This part keeps enamelled wire off the steel in one slot of a 24 V motor core. There are 27 slots to a core, so 270,000 are needed a year.

Measured from the motor's axis, the slot has a round floor at radius 29.3 with a corner radius of 1.36. Its flanks open at 13.3 degrees and end under the tooth tips at 42.8 along the tooth. The core is 22 mm high. At each end a moulded plate continues the tooth's straight sides for 0.5 mm before it rounds over.

The wire's surface lies 0.22 mm from the tooth's flank and reaches 42.4 along the tooth. Windings may reach 130 °C. The liner goes in endways before winding, and the coils then hold it.

Only 0.22 mm is free between steel and wire, so the liner is 0.2 mm polyester laminate of a 155 °C class. It is cut flat on a steel-rule die and folded hot to a U. One piece covers both flanks and the floor, so there is no seam where the first turns press.

The fold follows the slot's round floor, with an inside radius of about 1.16 mm. A sharp fold would stand off the steel and take room from the wire.

The legs end at 42.4 mm along the tooth. That covers the outermost wire and stays 0.4 mm short of the tooth tip, so the film doesn't buckle against it.

It is 23 mm long, 0.5 mm past the core at each end. The steel's edge is then covered up to where the end plate rounds over and takes the wire.

The part in OpenSCAD (millimetres):

```openscad
// Slot liner.

$fn = 96;

TEETH = 27;
SHEETS = 44;
SHEET_T = 0.5;
PITCH = 360 / TEETH;
STACK_HALF = SHEETS * SHEET_T / 2;
SLOT_FLOOR = 29.3;
TOOTH_W = 4.4;
RIDGE_Z = 0.5;
LINER_T = 0.2;
LINER_TO = 42.4;

// A point u out along the first tooth and w beside its middle, toward the slot on +x.
function on_tooth(u, w) =
    let (a = PITCH / 2)
    [u * cos(a) + w * sin(a), u * sin(a) - w * cos(a)];

HALF_SINE = sin(PITCH / 2);
SLOT_APEX = TOOTH_W / 2 / HALF_SINE;
SLOT_ROOT_R = (SLOT_FLOOR - SLOT_APEX) * HALF_SINE / (1 - HALF_SINE);

// Points on the round slot root, from angle a0 to a1.
function root_arc(r, a0, a1, steps = $fn / 2) = [
    for (i = [0:steps])
        let (a = a0 + (a1 - a0) * i / steps)
        [SLOT_FLOOR + SLOT_ROOT_R + r * cos(a), r * sin(a)]
];

// A U of film that lines the slot on +x.
module slot_liner() {
    p0 = on_tooth(LINER_TO, TOOTH_W / 2);
    p1 = on_tooth(LINER_TO, TOOTH_W / 2 + LINER_T);
    a0 = 90 + PITCH / 2;
    a1 = 270 - PITCH / 2;
    section = concat(
        [p0],
        root_arc(SLOT_ROOT_R, a0, a1),
        [[p0[0], -p0[1]], [p1[0], -p1[1]]],
        root_arc(SLOT_ROOT_R - LINER_T, a1, a0),
        [p1]
    );
    linear_extrude(height = 2 * (STACK_HALF + RIDGE_Z), center = true)
        polygon(section);
}

slot_liner();
```
